At the foot of a torch's height bar, a joint must let the torch swing to any angle and then be locked by hand. Take the swing axis as datum: it crosses the bar's axis at a right angle. The bar is 18.92 mm thick, ends 12 mm above the datum and has a tight 4 mm pin at 19.5 mm, square to both axes. The swivel pin is 15.96 mm thick; the faces of its head and of the torch clamp stand 32.2 mm apart. The torch weighs 2 kg, its centre up to 100 mm off the swing axis. Spatter falls on the joint. We build 300 a year.

Two barrels cross at right angles and a clamp hangs below, which is awkward to mill from solid. Investment casting in A356 gives the shape; the bores are cut afterwards.

The swivel barrel is 32 mm across and 32 mm long, which leaves 0.2 mm between the two faces. Above it a 26 mm neck takes the bar in a 19 mm hole, 15.5 mm deep. That leaves 3.5 mm of metal over the 16 mm swivel bore. The 4 mm pin goes through the neck and alone sets the bar's height, for the hole's floor lies 11.5 mm above the axis, 0.5 mm below the bar's end. A hole 15 mm deep has its floor level with the bar's end, with no gap between them: cut 0.1 mm short, it holds the bar up by as much, and the pin won't enter.

A 3.2 mm slit opens the barrel's underside between two ears, 22 mm below the axis, with a 5.5 mm hole for an M5 screw and wing nut. The torch asks for 20 x 0.1 = 2 N m. With about 1.2 kN from the nut and a friction of 0.15, the bore holds at least 1,200 x 0.15 x 0.016 = 2.9 N m, to be tested.

The model, in build123d:

```python
"""Swivel socket."""

from collections import namedtuple
from build123d import *

Y = (0, 1, 0)
Z = (0, 0, 1)
NX, NY, NZ = (-1, 0, 0), (0, -1, 0), (0, 0, -1)
PITCH = {3: 0.5, 4: 0.7, 5: 0.8, 6: 1, 8: 1.25}  # ISO metric coarse
CLEAR = {3: 3.4, 4: 4.5, 5: 5.5, 6: 6.6, 8: 9}  # ISO 273 medium
LEAD_IN = 0.5
Bore = namedtuple("Bore", "at way d depth kind through sink", defaults=("drill", True, 0))


def fitted(at, way, d, depth, kind="bore", through=True):
    """A bored or reamed hole with a lead-in."""
    return Bore(at, way, d, depth, kind, through, d + 2 * LEAD_IN)


UPRIGHT_BORE = 19
UPRIGHT_BAR_SPAN = (-87, 101)
EAR_HALF = 10
SLIT = 3.2
CAST_BLEND = 1.5
SWIVEL_Z, SOCKET_TOP, SOCKET_PIN_Z = -99, 27, 19.5
BAR_GAP = 0.5  # under the bar's end, so that the pin alone sets its height
SWIVEL_D, SOCKET_D, SOCKET_HALF, SOCKET_NECK, SOCKET_EAR = 16, 32, 16, 26, -22
SOCKET_HOLES = [fitted((0, SOCKET_HALF, 0), NY, SWIVEL_D, 2 * SOCKET_HALF, "ream"), Bore((EAR_HALF, 0, SOCKET_EAR), NX, CLEAR[5], 2 * EAR_HALF),
                Bore((SOCKET_NECK / 2, 0, SOCKET_PIN_Z), NX, 4, SOCKET_NECK, "ream"), fitted((0, 0, SOCKET_TOP), NZ, UPRIGHT_BORE, SOCKET_TOP + SWIVEL_Z - UPRIGHT_BAR_SPAN[0] + BAR_GAP, through=False)]
BASE = (Align.CENTER, Align.CENTER, Align.MIN)


def facing(at, way, x=None):
    """A place at this point whose z points this way."""
    return Plane(origin=at, z_dir=way, x_dir=x).location


def rod(at, way, d, length, mode=Mode.ADD):
    with Locations(facing(at, way)):
        Cylinder(d / 2, length, align=BASE, mode=mode)


def block(x0, y0, z0, x1, y1, z1, mode=Mode.ADD):
    with Locations(((x0 + x1) / 2, (y0 + y1) / 2, (z0 + z1) / 2)):
        Box(abs(x1 - x0), abs(y1 - y0), abs(z1 - z0), mode=mode)


def outline(points, plane=Plane.XY):
    """A sketch through these corners; a third number rounds the corner."""
    with BuildSketch(plane) as sketch:
        with BuildLine():
            Polyline(*[p[:2] for p in points], close=True)
        make_face()
        for x, y, radius in (p for p in points if len(p) == 3):
            fillet(sketch.vertices().sort_by_distance((x, y, 0))[0], radius)
    return sketch.sketch


def blind_depth(bore):
    """How far the drill's full diameter goes in a blind hole."""
    return bore.depth + (3 * PITCH[bore.d] if bore.kind == "tap" else 0.6 if bore.kind == "ream" else 0)


def drill_size(bore):
    if bore.kind == "tap":
        return round(bore.d - PITCH[bore.d] + 0.01, 1)
    if bore.kind == "bore" or bore.kind == "ream" and bore.d > 13:
        return round(bore.d) - 0.5
    return round(bore.d - 0.2, 1) if bore.kind == "ream" else bore.d


def drill(bores):
    for bore in bores:
        rod(bore.at, bore.way, bore.d, bore.depth, Mode.SUBTRACT)
        if not bore.through and bore.kind in ("tap", "ream"):
            rod(bore.at, bore.way, drill_size(bore), blind_depth(bore), Mode.SUBTRACT)
        if bore.sink:
            with Locations(facing(bore.at, bore.way)):
                Cone(bore.sink / 2, bore.d / 2, (bore.sink - bore.d) / 2, align=BASE, mode=Mode.SUBTRACT)


def cast_barrel(at, way, d, length, seated=False):
    """A cast cylinder with rounded rims; a seated one has a square foot."""
    plane = Plane(origin=at, z_dir=way)
    side = Plane(origin=at, x_dir=plane.x_dir, z_dir=-plane.y_dir)
    revolve(outline([(0, 0), (d / 2, 0) if seated else (d / 2, 0, CAST_BLEND), (d / 2, length, CAST_BLEND), (0, length)], side), Axis(at, way))


def inside_corners(solid):
    def is_hollow(edge):
        normals = [face.normal_at(edge @ 0.5) for face in solid.faces() if edge in face.edges()]
        across = normals[0] - normals[-1]
        return across.length > 0.3 and all(solid.is_inside(edge @ 0.5 + across.normalized() * step) for step in (-0.05, 0.05))

    return solid.edges().filter_by(is_hollow)


def web(plane, a, b, width, length):
    """A round-ended web from a to b on this plane."""
    with BuildSketch(plane) as sketch:
        SlotCenterPoint(((a[0] + b[0]) / 2, (a[1] + b[1]) / 2), b, width)
    extrude(sketch.sketch, length, dir=plane.z_dir)


def swivel_socket_casting():
    with BuildPart() as casting:
        cast_barrel((0, -SOCKET_HALF, 0), Y, SOCKET_D, 2 * SOCKET_HALF)
        cast_barrel((0, 0, 0), Z, SOCKET_NECK, SOCKET_TOP)
        web(Plane.YZ.offset(-EAR_HALF), (0, -5), (0, SOCKET_EAR), 16, 2 * EAR_HALF)
        fillet(inside_corners(casting.part), 1)
    return casting.part


with BuildPart() as socket:
    add(swivel_socket_casting())
    drill(SOCKET_HOLES)
    block(-SLIT / 2, -SOCKET_HALF, SOCKET_EAR - 8, SLIT / 2, SOCKET_HALF, 0, Mode.SUBTRACT)

result = socket.part
```
